The battery of a robotic mower goes in from below, and this cover closes its bay. Datum: the middle of the bay's mouth, on the tub's flat underside. The mouth is 27.4 × 97.4 mm. Four screw bosses lie at ±26 mm across and ±38 mm along. The pack, 24 × 94 mm and 0.28 kg, must stand 3.1 mm inside the mouth; foam above presses it down, and bumps triple its weight to 8 N. A separate foam ring, 29.4 × 99.4 mm inside, 5 mm wide and 2.5 mm thick, must be squeezed to 1.8 mm. The neighbouring floor panel leaves an opening of 66 × 118 mm with 9 mm corners. Wet grass and hose jets reach the outside. Owners open it rarely. 30,000 a year.

The seal's squeeze must not depend on how hard someone turns the screws. The hatch therefore lies flat against the tub, and the foam ring sits in a groove 1.8 mm deep, which sets its thickness. The groove is 0.7 mm wider than the ring on each side, to give the foam room to spread.

The plate is 3.6 mm thick, so 1.8 mm remains under the groove. It measures 64 × 116 mm, which leaves 1 mm of gap all round in the floor panel. The four 4 mm screw holes lie outside the seal.

Two ribs, 2 mm thick and 3.1 mm high, hold the pack at its height. They stand 6 mm to each side of the middle, well inside the mouth. I mould the piece in glass-filled polypropylene, which is stiff and doesn't swell in wet grass.

The part in build123d (millimetres):

```python
"""Battery hatch."""

from math import radians, tan
from build123d import *

CLEAR = 4
DRAFT = 0.7
TUB_FLOOR = 58
BAY_X = 40
BAY_SIZE = (27.4, 97.4)
PACK_Z = 61.1
HATCH_SIZE, HATCH_T, HATCH_SCREWS, HATCH_SEAL = (64, 116), 3.6, [(14, 38), (66, 38)], (5, 2.5, 1.8)  # seal: width, thickness, squeezed


def flipped(point):
    return (point[0], -point[1], *point[2:])


def pairs(points):
    """Each point and its twin on the other side."""
    return [q for p in points for q in (flipped(p), tuple(p))]


def block(centre, size, height, draft=DRAFT, radius=0.0, turn=0.0):
    """A rib or pad of that size at its foot. It narrows away from there by the draft, in degrees a side."""
    wires = []
    for rise in (0, height):
        lean = abs(rise) * tan(radians(draft))
        wire = Wire.make_rect(size[0] - 2 * lean, size[1] - 2 * lean)
        wire = wire.fillet_2d(radius - lean, wire.vertices()) if radius else wire
        wires.append(wire.moved(Location(Vector(centre) + Vector(0, 0, rise), (0, 0, turn))))
    return Solid.make_loft(wires, ruled=True)


def hatch_seal_outline(more):
    with BuildSketch() as ring:
        RectangleRounded(BAY_SIZE[0] + 2 * (1 + HATCH_SEAL[0] + more), BAY_SIZE[1] + 2 * (1 + HATCH_SEAL[0] + more), 4 + HATCH_SEAL[0] + more)
        RectangleRounded(BAY_SIZE[0] + 2 * (1 - more), BAY_SIZE[1] + 2 * (1 - more), 4 - more, mode=Mode.SUBTRACT)
    return ring.sketch


with BuildPart() as hatch:
    with BuildSketch():
        RectangleRounded(*HATCH_SIZE, 8)
    extrude(amount=-HATCH_T)
    extrude(hatch_seal_outline(0.7), amount=-HATCH_SEAL[2], mode=Mode.SUBTRACT)
    add([block((x, 0, 0), (2, BAY_SIZE[1] - 8), PACK_Z - TUB_FLOOR, 2) for x in (-6, 6)])  # the pack stands on these
    with Locations(*[(x - BAY_X, y) for x, y in pairs(HATCH_SCREWS)]):
        Hole(CLEAR / 2)

result = hatch.part
```
